Pinion on a small brushed motor, the first drive of a servo. Heights are in mm from the end of the motor's bearing boss.
- Shaft: plain steel, 1.5 across, ending at 2.7. The pinion must hold on it without other parts.
- Driven wheel: nylon, 51 teeth, module 0.3, 20 degrees, shift -0.35, centre 9.0 away, teeth from 0.5 to 1.5.
- Surroundings: a bore of at least 4.1, with a roof at 3.6.
- Torque 2.4 mN m at stall, in both directions; up to 18,600 rpm.
- It must not rub on the motor's boss.
- -20 to 60 °C, a film of grease. Quantity: 200,000 a year.

With 51 teeth and 9.0 mm centres, module 0.3 leaves nine teeth for the pinion. So few are undercut deeply, so I shift the profile out by 0.35 module, which matches the wheel's shift and keeps the centres nominal. The tip diameter becomes 3.5 mm, well inside the 4.1 mm bore.

The wall between tooth root and bore is only 0.34 mm. I make the pinion in free-cutting brass: turned and drilled from rod, reamed, then hobbed on its own bore so that the teeth run true. The bore is 1.48 mm, a press fit of 0.02 mm on the shaft, which needs no key or glue.

It is 2.5 mm long, although the wheel uses only 1 mm. The rest lengthens the grip on the shaft. It starts 0.2 mm above the motor's boss and ends level with the shaft.

The part in CadQuery (millimetres):

```python
"""Motor pinion. Z = 0 is its lower end, 0.2 above the end of the motor's boss."""

import math
import cadquery as cq

STAGE_1 = dict(module=0.3, pinion=9, wheel=51, pressure_angle=20, shift=0.35, pinion_thinning=0.1, wheel_thinning=0.1)
PINION_H = 2.5
PINION_BORE = 1.48


def tip_radius(stage, pinion=False):
    return stage["module"] * (stage["pinion"] / 2 + 1 + stage["shift"] if pinion else stage["wheel"] / 2 + 1 - stage["shift"])


def teeth(z, stage, pinion=False, gap_first=False):
    """Involute teeth with round roots. A tooth points along +X, or with gap_first a gap along -X."""
    if pinion:
        count, shift, thinning = stage["pinion"], stage["shift"], stage["pinion_thinning"]
    else:
        count, shift, thinning = stage["wheel"], -stage["shift"], stage["wheel_thinning"]
    module, pressure = stage["module"], math.radians(stage["pressure_angle"])
    base_r = module * count / 2 * math.cos(pressure)
    tip_r = tip_radius(stage, pinion)
    root_r = tip_r - 2.25 * module
    foot_r = max(base_r, root_r + 0.25 * module)
    pitch = 2 * math.pi / count

    def half_tooth(r):
        roll = math.acos(min(base_r / r, 1))
        return (math.pi / 2 + 2 * shift * math.tan(pressure) - thinning) / count + math.tan(pressure) - pressure - math.tan(roll) + roll

    def polar(r, angle):
        return r * math.cos(angle), r * math.sin(angle)

    radii = [foot_r + (tip_r - foot_r) * share for share in (0, 0.2, 0.55, 1)]
    first = gap_first * (math.pi + pitch / 2)
    outline = cq.Workplane("XY", origin=(0, 0, z)).moveTo(*polar(foot_r, first - half_tooth(foot_r)))
    for k in range(count):
        middle = first + k * pitch
        rising = [polar(r, middle - half_tooth(r)) for r in radii]
        falling = [polar(r, middle + half_tooth(r)) for r in reversed(radii)]
        outline = (
            outline.spline(rising[1:], includeCurrent=True)
            .threePointArc(polar(tip_r, middle), falling[0])
            .spline(falling[1:], includeCurrent=True)
            .threePointArc(polar(root_r, middle + pitch / 2), polar(foot_r, middle + pitch - half_tooth(foot_r)))
        )
    return outline.close()


result = (
    teeth(0, STAGE_1, pinion=True, gap_first=True)
    .extrude(PINION_H)
    .cut(cq.Workplane("XY").circle(PINION_BORE / 2).extrude(PINION_H))
)
```
